The encoder cable of an IP67 servo motor plugs in here. z = 0 is the seat on the motor's aluminium cover; x runs across the motor and y backward.

- Seat: flat from y = -5.5 to 7.5; a slot 5 mm in x and 7.4 mm in y passes through it at the origin. M2 threads at (±4.1, 0) take screws with 3.5 mm heads. In front of the seat, as far as y = -7.4, the motor's cast and painted bracket lies 0.06 to 0.09 mm lower; the cover slides on from behind with the receptacle in place.
- Contacts: five 1 mm pins with 1.6 mm collars, at (-1, -2), (-1, 0), (-1, 2), (1, 2) and (1, 0). Their tails go down the slot and must not touch it.
- Plug: nose 12 x 9 mm, with a groove for a 1.2 mm key in its front side at x = 3.1. Two M2 screws at (±8.55, 0) go into knurled brass inserts, 3 mm across and 4 mm long, which are melted in. The plug seals the well; the motor is IP67 only with it screwed on.
- Height at most 15 mm.
- Water must not enter between receptacle and seat.
- 95 °C; 60,000 a year.

Pins, key, inserts and a seal groove in one insulating body make this a moulding, and PBT with 30% glass stays firm around pressed-in pins at 95 °C.

A shroud that rises to z = 9.4 mm surrounds a well of 12.4 x 9.4 mm for the plug's nose. A 1.2 mm rib in it lets the plug in one way only. Ears at both sides take the inserts. Their holes are 2.7 mm wide at the mouth and 2.62 mm at the inserts' foot, so the knurls melt into 0.15 to 0.19 mm of plastic all round. Holes of 3 mm, which the draft narrows to 2.92 mm at the foot, would leave them almost none.

The mounting screws sit inside the well, on its 2 mm floor. They need no room outside, and the plug covers them. Their holes come out inside the rubber seal, so water in an open well could pass them into the motor; the plug's own seal has to keep it out.

Underneath, a groove 1.2 mm deep and 1.5 mm wide takes a rubber seal. It runs round slot and screws on a path of 15 x 9.2 mm, and its outer edge at y = -5.35 just stays on the seat. The base reaches 1.9 mm past the seat's front edge. A flat underside would lie only 0.06 mm above the bracket there, and casting and paint can vary by more than that. So the underside is relieved by 0.3 mm in front of y = -4.6, which leaves at least 0.36 mm. The relief begins in the middle of the groove, because one that began at its outer edge would leave feather edges at the groove's corners. The groove's front wall is still 0.9 mm high and keeps the seal in place.

A spigot of 4.8 x 7.2 mm goes 3 mm into the slot. It locates the body with 0.2 mm of play and holds the pins away from the aluminium.

CAD program (build123d, mm):

```python
"""Encoder receptacle."""

from build123d import *

LEAD_IN = 0.3
MOULD_DRAFT = 0.6
CLEAR = {2: 2.2, 2.5: 2.8, 3: 3.4}
PIN_FIT = 0.01
TOWER_TOP = 29.6
HARNESS_SLOT = (5, 7.4)
GLAND_DEPTH = 1.2
GROOVE_W = 1.5
BRACKET_RELIEF = 0.3  # keeps the base off the cast and painted bracket in front of the seat
SOCKET_SCREW = 2
CAP_TOP = 40
CAP_LID = 1
CAP_WALL = 1
CAP_CORNER = 1.5
SEAL_CORNER = 3.2
INSERT_HOLE_D = 2.7  # the inserts are 3 across, and their knurls melt into the difference
KEY_RIB = 1.2
SIGNAL_BASE, SIGNAL_BASE_T, SIGNAL_BASE_R = (22.2, 14.8), 3.4, 1.5
SIGNAL_CAP = (17, 13.8)
SIGNAL_CAP_WINGS = (25.6, 8.4)
SIGNAL_NOOK = 1
SIGNAL_WELL, SIGNAL_FLOOR, SIGNAL_EARS = (12.4, 9.4), 2, 21.8
SIGNAL_SEAL, SIGNAL_SPIGOT_L, SIGNAL_SPIGOT_PLAY = (15, 9.2), 3, 0.2
SIGNAL_SCREW_PITCH, SIGNAL_INSERT_PITCH = 8.2, 17.1
SIGNAL_PIN = (1, 1.6, 0.5, 8, 5.5)  # the tails reach through the cover's roof, so no wire lies in its slot
SIGNAL_WAYS = [(-1, -2), (-1, 0), (-1, 2), (1, 2), (1, 0)]


def level(z):
    return Plane.XY.offset(z)


SIGNAL_TOP = CAP_TOP - CAP_LID - TOWER_TOP
SIGNAL_SCREWS = [(side * SIGNAL_SCREW_PITCH / 2, 0) for side in (-1, 1)]
SIGNAL_INSERTS = [(side * SIGNAL_INSERT_PITCH / 2, 0) for side in (-1, 1)]


def extrude_drafted(amount, angle, mode=Mode.ADD):
    """Extrudes the last sketch along z, with walls that lean in by this angle."""
    for prism in extrude(amount=amount, dir=(0, 0, 1), mode=Mode.PRIVATE).solids():
        foot = level(prism.center().Z - amount / 2)
        add(prism.draft(prism.faces().filter_by(Plane.XY, reverse=True), foot, angle if amount > 0 else -angle), mode=mode)


def cross_outline(middle, wings, nook, inset=0):
    """The plan of a connector: a shroud between two ears."""
    with BuildSketch() as outline:
        for w, h in (middle, wings):
            RectangleRounded(w - 2 * inset, h - 2 * inset, CAP_CORNER - inset)
        nooks = [v for v in outline.vertices() if abs(v.X) < middle[0] / 2 - inset + 0.01 and abs(v.Y) < wings[1] / 2 - inset + 0.01]
        fillet(nooks, nook + inset)
    return outline.sketch


def frame_outline(size, radius, width):
    """A band of this width along a rounded rectangle."""
    with BuildSketch() as outline:
        RectangleRounded(size[0] + width, size[1] + width, radius + width / 2)
        RectangleRounded(size[0] - width, size[1] - width, radius - width / 2, mode=Mode.SUBTRACT)
    return outline.sketch


def well_outline(size):
    """The mouth of a shroud, with the rib that keys the plug."""
    with BuildSketch() as outline:
        RectangleRounded(*size, 0.8)
        with Locations((size[0] / 4, -size[1] / 2)):
            RectangleRounded(KEY_RIB, 2 * KEY_RIB, LEAD_IN, mode=Mode.SUBTRACT)
    return outline.sketch


with BuildPart() as body:
    with BuildSketch():
        RectangleRounded(*SIGNAL_BASE, SIGNAL_BASE_R)
    extrude_drafted(SIGNAL_BASE_T, MOULD_DRAFT)
    with BuildSketch(level(SIGNAL_BASE_T)):
        add(cross_outline(SIGNAL_CAP, (SIGNAL_EARS + 2 * (CAP_WALL + 0.2), SIGNAL_CAP_WINGS[1]), SIGNAL_NOOK, CAP_WALL + 0.2))
    extrude_drafted(SIGNAL_TOP - SIGNAL_BASE_T, MOULD_DRAFT)
    with BuildSketch(level(SIGNAL_TOP)):
        add(well_outline(SIGNAL_WELL))
    extrude_drafted(SIGNAL_FLOOR - SIGNAL_TOP, MOULD_DRAFT, mode=Mode.SUBTRACT)
    with BuildSketch(level(SIGNAL_TOP)):
        with Locations(*SIGNAL_INSERTS):
            Circle(INSERT_HOLE_D / 2)
    extrude_drafted(SIGNAL_FLOOR - SIGNAL_TOP, MOULD_DRAFT, mode=Mode.SUBTRACT)
    extrude(frame_outline(SIGNAL_SEAL, SEAL_CORNER, GROOVE_W), GLAND_DEPTH, mode=Mode.SUBTRACT)
    # The relief begins in the middle of the groove, so no feather edge is left at the groove's corners
    with BuildSketch():
        with Locations((0, -SIGNAL_SEAL[1] / 2)):
            Rectangle(2 * SIGNAL_BASE[0], SIGNAL_BASE[1], align=(Align.CENTER, Align.MAX))
    extrude(amount=BRACKET_RELIEF, mode=Mode.SUBTRACT)
    with BuildSketch():
        SlotOverall(*(size - SIGNAL_SPIGOT_PLAY for size in HARNESS_SLOT[::-1]), rotation=90)
    extrude_drafted(-SIGNAL_SPIGOT_L, MOULD_DRAFT)
    with Locations(*SIGNAL_WAYS):
        Hole((SIGNAL_PIN[0] - PIN_FIT) / 2)
    with Locations(*SIGNAL_SCREWS):
        Hole(CLEAR[SOCKET_SCREW] / 2)

result = body.part
```
